- Three of these hold a pump's stack of sheet-steel chambers together against its pressure, pulling the bottom cup up toward the pump head.
- Heights are from the cup's underside, radii from the pump axis.
- Cup: 110 mm outside, 7.5 mm corner radius, 2 mm floor. Each strap has a curved slot in the floor, 22.8 mm wide, from 42.1 to 45 mm radius, its outer edge bevelled from below.
- Stud: M6, 304, welded to the strap's outer side; axis at 60.5 mm radius, lower end at 136 mm.
- The pump head, 114 mm across, begins at 155 mm.
- Everything must pass a 140 mm tank hole. The tank floor is 26 mm below the cup.
- Pull: 1.4 kN in each strap from tightening; pressure alone accounts for 2.4 kN over all three.
- Hand tools must free it.
- Wet with coolant, 60 °C. 60,000 a year.

Tie rods would need lugs on the drawn cup. A flat strap needs only a slot in the cup's floor, and it takes little of the space inside the tank hole.

It is blanked from 2.5 mm 304 strip, 22 mm wide, and one press tool forms both the curve and the hook. The strap lies against the stack at 55 mm radius, follows the cup's 7.5 mm corner and turns up through the slot. The hook rises 8 mm, so it stands 6 mm above the floor and can't slip out until the strap is let down.

Plain tension is small: 1,400 / (22 × 2.5) = 25 N/mm². The hook is the weak place, since the pull tries to unbend it. I estimate that it opens at about 3.2 kN, which still has to be tested by pulling samples.

The top ends at 153 mm, 2 mm short of the head, so tightening never jams it. That leaves a 17 mm lap to weld the stud to.

The part in OpenSCAD (millimetres):

```openscad
// Strap. Curved to the stack; its hook passes round the cup's corner and up through a slot.

$fn = 96;

STACK_D = 110;
STACK_Z = -39;
CHAMBERS = 6;
PITCH = 18;
CHAMBER_T = 1.2;
NEST = 2 * CHAMBER_T;
STACK_R = STACK_D / 2;
CHAMBER_Z = [for (i = [0 : CHAMBERS - 1]) STACK_Z - NEST - PITCH * (CHAMBERS - i)];
CUP_H = 47;
CUP_CORNER = 7.5;
CUP_Z = CHAMBER_Z[0] + NEST - CUP_H;
STRAP_W = 22;
STRAP_T = 2.5;
STRAP_TOP = -41;
HOOK_R = 45;
HOOK_H = 8;
HOOK_BEND = 2;
SWEEP = 40; // degrees, wider than the strap at the hook

function arc(centre, r, from, to, steps = $fn / 4) =
    [for (i = [0 : steps])
        let (a = from + (to - from) * i / steps)
        centre + r * [cos(a), sin(a)]];

function reversed(points) = [for (i = [len(points) - 1 : -1 : 0]) points[i]];

// The strap's line from its top to the tip of its hook, at a distance out from the skin.
function strap_line(out) = concat(
    [[STACK_R + out, STRAP_TOP - CUP_Z]],
    arc([STACK_R - CUP_CORNER, CUP_CORNER], CUP_CORNER + out, 0, -90),
    arc([HOOK_R + HOOK_BEND, HOOK_BEND], HOOK_BEND + out, -90, -180),
    [[HOOK_R - out, HOOK_H]]
);

// The section of the formed sheet, which lies outside its skin line.
module sheet_section() {
    polygon(concat(strap_line(0), reversed(strap_line(STRAP_T))));
}

module strap() {
    intersection() {
        rotate([0, 0, -SWEEP / 2])
            rotate_extrude(angle = SWEEP, $fn = 360)
                sheet_section();
        translate([0, -STRAP_W / 2, CUP_Z])
            cube([STACK_D, STRAP_W, -2 * CUP_Z]);
    }
}

strap();
```
